Design the pinion that sits on the motor of a robot's waist drive and turns a larger spur gear of module 2, 20° pressure angle and 68 teeth, at 88 mm between axes. Counted from the motor's flange face, the 19 mm shaft has its shoulder at 16 mm and its end at 45 mm, with a 6 mm key whose top is 12 mm from the axis and an M6 thread in the end; the large gear's teeth lie between 31 and 45 mm, and the pocket round the shaft is 56 mm across and 58 mm deep. It runs in grease at 3,000 rpm with 5.7 N m, and 13 N m at peak in both directions; the centre distance may close by 0.23 mm through run-out, heat and seat errors without the pair binding, the large gear's teeth are already 0.1 mm thin, and 500 pinions are needed a year.

The centre distance settles the teeth: 2 × 88 / 2 − 68 = 20. At peak the tooth force is 13 / 0.020 = 650 N, and over the 14 mm that mesh, root bending is about 650 / (14 × 2 × 0.32) = 73 MPa. Strength is easy, so wear decides: 16MnCr5, turned, hobbed and case hardened.

The flanks stay unground. I thin these teeth by 0.1 mm too, and the pair's 0.2 mm of backlash then bears 0.2 / (2 × tan 20°) = 0.27 mm of closing.

The toothed part is 17 mm long and overlaps the gear by 2 mm on one side and 1 mm on the other. A 30 mm hub fills the 13 mm to the shaft's shoulder; it is smaller than the 35 mm root circle, so the hob runs out freely. At 30 mm overall, the pinion stands 1 mm proud of the shaft's end, and a washer under the end screw clamps it against the shoulder. The keyway leaves 0.3 mm over the key.

The model, in FreeCAD:

```python
"""Waist pinion. z = 0 is the hub's end, on the shaft's shoulder 16 mm from the motor's flange face; z rises toward the shaft's end."""

import math
import FreeCAD as App
import Part
from FreeCAD import Vector

LEAD = 0.5
SERVO_SHAFT = 19
KEYS, KEY_PLAY = {8: (3, 5.2), 10: (3, 6.2), 14: (5, 9), 19: (6, 12)}, 0.3  # DIN 6885, by shaft: width, top from the axis; room over it
MODULE, PINION_TEETH, BACKLASH = 2, 20, 0.1  # off each gear's teeth
PINION_FACE, PINION_LENGTH = 17, 30
ORIGIN, AXIS = Vector(0, 0, 0), Vector(0, 0, 1)


def polar(r, angle, z):
    return Vector(r * math.cos(math.radians(angle)), r * math.sin(math.radians(angle)), z)


def chamfered(profile):
    """A profile of (r, z) or (r, z, chamfer) as plain points."""
    points = []
    for k, (r, z, *size) in enumerate(profile):
        for other in (profile[k - 1], profile[(k + 1) % len(profile)]) if size else ():
            share = size[0] / math.dist(other[:2], (r, z))
            points.append((r + (other[0] - r) * share, z + (other[1] - z) * share))
        points += [] if size else [(r, z)]
    return points


def turned(profile):
    points = [Vector(r, 0, z) for r, z in chamfered(profile)]
    return Part.Face(Part.makePolygon(points + points[:1])).revolve(ORIGIN, AXIS, 360)


def flank_angle(teeth, module, r, backlash):
    """Half the angle, in degrees, that an involute tooth of 20 degrees spans at a radius."""
    pitch_r, pressure = module * teeth / 2, math.radians(20)
    roll = math.acos(min(1, pitch_r * math.cos(pressure) / r))
    return math.degrees((math.pi * module - 2 * backlash) / (4 * pitch_r) + math.tan(pressure) - pressure - math.tan(roll) + roll)


def spur_gaps(teeth, z0, z1):
    """The gaps of a spur gear; a tooth lies on +x."""
    radii = [MODULE * (teeth / 2 + share) for share in (-1.25, -0.6, 0.2, 1.15)]
    low, high = ([polar(r, middle + side * flank_angle(teeth, MODULE, r, BACKLASH), z0) for r in radii]
                 for middle, side in ((0, 1), (360 / teeth, -1)))
    wire = Part.Wire([
        Part.LineSegment(low[0], low[1]).toShape(),
        Part.Arc(low[1], low[2], low[3]).toShape(),
        Part.LineSegment(low[3], high[3]).toShape(),
        Part.Arc(high[3], high[2], high[1]).toShape(),
        Part.LineSegment(high[1], high[0]).toShape(),
        Part.LineSegment(high[0], low[0]).toShape(),
    ])
    gap = Part.Face(wire).extrude(Vector(0, 0, z1 - z0))
    return [gap.rotated(ORIGIN, AXIS, 360 * k / teeth) for k in range(teeth)]


def keyway(shaft, z0, z1):
    """The keyway for a key on +x."""
    width, top = KEYS[shaft]
    return Part.makeBox(top + KEY_PLAY, width, z1 - z0, Vector(0, -width / 2, z0))


tip_r = MODULE * (PINION_TEETH + 2) / 2
pinion = turned([
    (15, 0, LEAD),
    (15, PINION_LENGTH - PINION_FACE),
    (tip_r, PINION_LENGTH - PINION_FACE),
    (tip_r, PINION_LENGTH),
    (SERVO_SHAFT / 2, PINION_LENGTH, LEAD),
    (SERVO_SHAFT / 2, 0, LEAD),
])
# the seam lies in a tooth gap, so every tooth's tip is one face
pinion = pinion.rotated(ORIGIN, AXIS, 180 / PINION_TEETH)
pinion = pinion.cut(keyway(SERVO_SHAFT, 0, PINION_LENGTH))
pinion = pinion.cut(spur_gaps(PINION_TEETH, PINION_LENGTH - PINION_FACE, PINION_LENGTH))

result = pinion.removeSplitter()
Part.show(result)
```
